- Holds the oil and the sliding iron plunger that delay a breaker's overload trip.
- Datum: the tube's open end; depths run down from it.
- Plunger: 7 mm in diameter, 23 mm long, with 7 mm of travel. Oil must pass round it through a gap of 0.1 mm.
- Iron cap: its plug, 7.1 mm in diameter, enters 3.7 mm. Its recess is 9.8 mm wide and 0.4 mm deep, and its lip closes to 8.7 mm behind whatever it holds. The joint is closed on a bead of sealant and must keep the oil in.
- Yoke: 2 mm steel with an 8.1 mm hole, from 23.7 to 25.7 mm deep. It carries the tube.
- An insulating sleeve, 8.1 mm inside, surrounds the tube above the yoke, within a 100 A coil.
- The coil's flux must reach the plunger, not run along the tube.
- Air at -5 to 40 °C, warmer beside the coil.
- Quantity: 300,000 a year.

Steel would short-circuit the flux, so the tube is brass. C260 also flows well when cold and takes solder, which fixes the tube in its yoke.

The bore sets the delay. It is 7.2 mm, 0.1 mm larger than the plunger all round, and oil flow grows with the cube of that gap. A bore only 0.02 mm too wide would pass 1.1³ = 1.33 times the oil. The slug is therefore extruded into a cup and its wall ironed over a mandrel, which sizes the bore.

The wall is 0.4 mm. To the flux it is empty space: plunger and yoke already stand (8.1 - 7)/2 = 0.55 mm apart, and a thicker wall would add to that.

The inside is 33.7 mm deep: 23 for the plunger, 7 for its travel and 3.7 for the plug. A closed floor leaves only one joint to seal. There a 9.8 mm flange gives the cap's lip an edge to close behind.

The part in OpenSCAD (millimetres):

```openscad
// Dashpot tube, standing on its closed end at z = 0.
// The brief's datum, the open end, is at z = TUBE_L.

$fn = 96;

TUBE_D = 8;
TUBE_T = 0.4;
TUBE_L = 34.5;
TUBE_FLOOR = 0.8;
FLANGE_D = 9.8;
FILLET_R = 0.8;

// Points of an arc about c, from angle a0 to a1.
function arc(c, r, a0, a1, steps = $fn / 4) =
    [for (i = [0 : steps])
        let (a = a0 + (a1 - a0) * i / steps)
        c + r * [cos(a), sin(a)]];

module cup() {
    outer_r = TUBE_D / 2;
    inner_r = outer_r - TUBE_T;

    rotate_extrude()
        polygon(concat(
            [[0, 0]],
            arc([outer_r - FILLET_R, FILLET_R], FILLET_R, -90, 0),
            [
                [outer_r, TUBE_L - TUBE_T],
                [FLANGE_D / 2, TUBE_L - TUBE_T],
                [FLANGE_D / 2, TUBE_L],
                [inner_r, TUBE_L]
            ],
            arc([inner_r - FILLET_R, TUBE_FLOOR + FILLET_R], FILLET_R, 0, -90),
            [[0, TUBE_FLOOR]]
        ));
}

cup();
```
